Please design the ring dial of a large wall clock, in a parchment tone, with a minute track that marks the fives and quarters.

It is glued on a flat seat that runs from radius 135 to a surrounding wall at radius 221. A pip on the seat, 4 mm across and 1 mm high, is centred at radius 220.5 at nine o'clock and must set the dial's angle. At twelve the seat has a window 17 mm wide and 28 mm high, centred at radius 195, which the dial has to cover.

A raised border of radius 134.5 fills the opening and stands 1.2 mm above the seat; the dial's inner edge should sit below its top. The minute hand reaches radius 174. Indoor use behind glass, no load. We have die-cutting and routers, but no printing line. 20,000 a year.

With no printing line, the track has to be cut into the sheet. I use coloured PVC 0.6 mm thick, which leaves 0.3 mm under marks 0.3 mm deep and keeps the face 0.6 mm below the border's top.

A steel-rule die cuts the ring, radii 135 to 220.5, so it drops inside the wall with 0.5 mm to spare. The same stroke cuts a 4.4 mm notch for the pip: 0.2 mm of play at that radius turns the dial by only 0.05 degrees.

A router then cuts two V-grooves at radii 205.5 and 214.5, with 60 ticks between them: 1.5 mm wide, 5 mm at the fives and 9 mm at the quarters. The track stays clear of the notch.

Two weak points remain. The marks keep the sheet's colour and show only by shadow, and the pip stands 0.4 mm above the face at the edge.

CAD program (CadQuery, mm):

```python
"""Dial."""

import cadquery as cq

SPACER_R = 221
SEAT_R = 135
DIAL_R = SPACER_R - 0.5
DIAL_T, ENGRAVED = 0.6, 0.3
TRACK_IN, TRACK_OUT, TICK_CORNER = 205.5, 214.5, 0.7
TRACK_R, TICK_L = (TRACK_IN + TRACK_OUT) / 2, TRACK_OUT - TRACK_IN + ENGRAVED
TICKS = {60: 1.5, 12: 5, 4: 9}  # count: width
PIP_AT = (-DIAL_R, 0)
NOTCH_D = 4.4

dial = (
    cq.Workplane("XY")
    .circle(DIAL_R)
    .circle(SEAT_R)
    .extrude(DIAL_T)
    .pushPoints([PIP_AT])
    .circle(NOTCH_D / 2)
    .cutBlind(DIAL_T)
)

# Minute track: two V-grooves as rails, with the ticks between them
for r in (TRACK_IN, TRACK_OUT):
    groove = (
        cq.Workplane("XZ")
        .polyline([(r - ENGRAVED, DIAL_T), (r, DIAL_T - ENGRAVED), (r + ENGRAVED, DIAL_T)])
        .close()
        .revolve(360, (0, 0, 0), (0, 1, 0))
    )
    dial = dial.cut(groove)

minutes = max(TICKS)
ticks = cq.Workplane("XY")
for i in range(minutes):
    # The widest tick that falls on this minute
    width = max(w for count, w in TICKS.items() if i % (minutes // count) == 0)
    tick = (
        cq.Workplane("XY", origin=(TRACK_R, 0, DIAL_T - ENGRAVED))
        .box(TICK_L, width, ENGRAVED, centered=(True, True, False))
        .edges("|Z")
        .fillet(TICK_CORNER)
        .rotate((0, 0, 0), (0, 0, 1), i * 360 / minutes)
    )
    ticks = ticks.add(tick)
dial = dial.cut(ticks)

result = dial
```
